The housing at the shoulder end of a bomb disposal robot's arm has a 72 mm round opening, which must be closed against rain and knocks but give access to the motor and wiring inside; 60 covers are needed a year. From the opening's centre, with x along the arm, the housing's flat rim has a 46 mm radius behind and runs on 92 mm high to a square front with 5 mm corner radii at x = 50, with M4 threads 9 mm deep at (43, ±39), (-41.5, 0) and (-20.75, ±35.9). Small accessories will be attached outside by M4 screws at (±16, 0), and the parts inside come to within 7 mm of the rim's face.

The cover closes a flat rim, so a flat plate is enough: laser-cut from 3.04 mm 5052 sheet, with no bends and no tooling. That thickness spans the 72 mm opening without ribs. Metal on metal doesn't keep rain out, so the cover is bedded on the rim in flange sealant, which is renewed whenever it has been off.

The outline follows the rim exactly, so no ledge catches on door frames. Five 4.5 mm holes match the M4 threads. The tightest leaves 2.25 mm to the edge, because the rim is only 10 mm wide there.

For the accessories, a thread cut in the sheet would have about four turns of soft aluminium. I cut two 5.4 mm holes for pressed-in M4 nuts instead. These stand 2 mm into the housing, and an M4 × 8 screw reaches 5 mm in, both within the 7 mm that is free. The nuts are open right through, so each must always hold a screw with thread-locker, also when no accessory is fitted, or rain runs in through them.

CAD program (CadQuery, mm):

```python
"""Root cover."""

from math import cos, radians, sin
import cadquery as cq


def polar(r, angle, centre=(0, 0)):
    return centre[0] + r * cos(radians(angle)), centre[1] + r * sin(radians(angle))


def grid(xs, ys):
    return [(x, y) for x in xs for y in ys]


THICK_SHEET = 3.04
CLEARANCE = {3: 3.4, 4: 4.5, 5: 5.5, 6: 6.6, 8: 9}
CLINCH_HOLE = 5.4
ROOT_R = 46
ROOT_SPIGOT = (50, 100)
ROOT_COVER_SCREWS = grid((43,), (-39, 39)) + [(-41.5, 0), polar(41.5, 120), polar(41.5, 240)]
ROOT_KIT_SCREWS = grid((-16, 16), [0])


def root_shape():
    x = ROOT_SPIGOT[0]
    return (
        cq.Workplane("XY")
        .moveTo(0, -ROOT_R)
        .lineTo(x, -ROOT_R)
        .lineTo(x, ROOT_R)
        .lineTo(0, ROOT_R)
        .threePointArc((-ROOT_R, 0), (0, -ROOT_R))
        .close()
    )


cover = (
    root_shape()
    .extrude(THICK_SHEET)
    .edges("|Z and >X")
    .fillet(5)
    .faces(">Z")
    .workplane(origin=(0, 0, 0))
    .pushPoints(ROOT_COVER_SCREWS)
    .hole(CLEARANCE[4])
    .faces(">Z")
    .workplane(origin=(0, 0, 0))
    .pushPoints(ROOT_KIT_SCREWS)
    .hole(CLINCH_HOLE)
)

result = cover
```
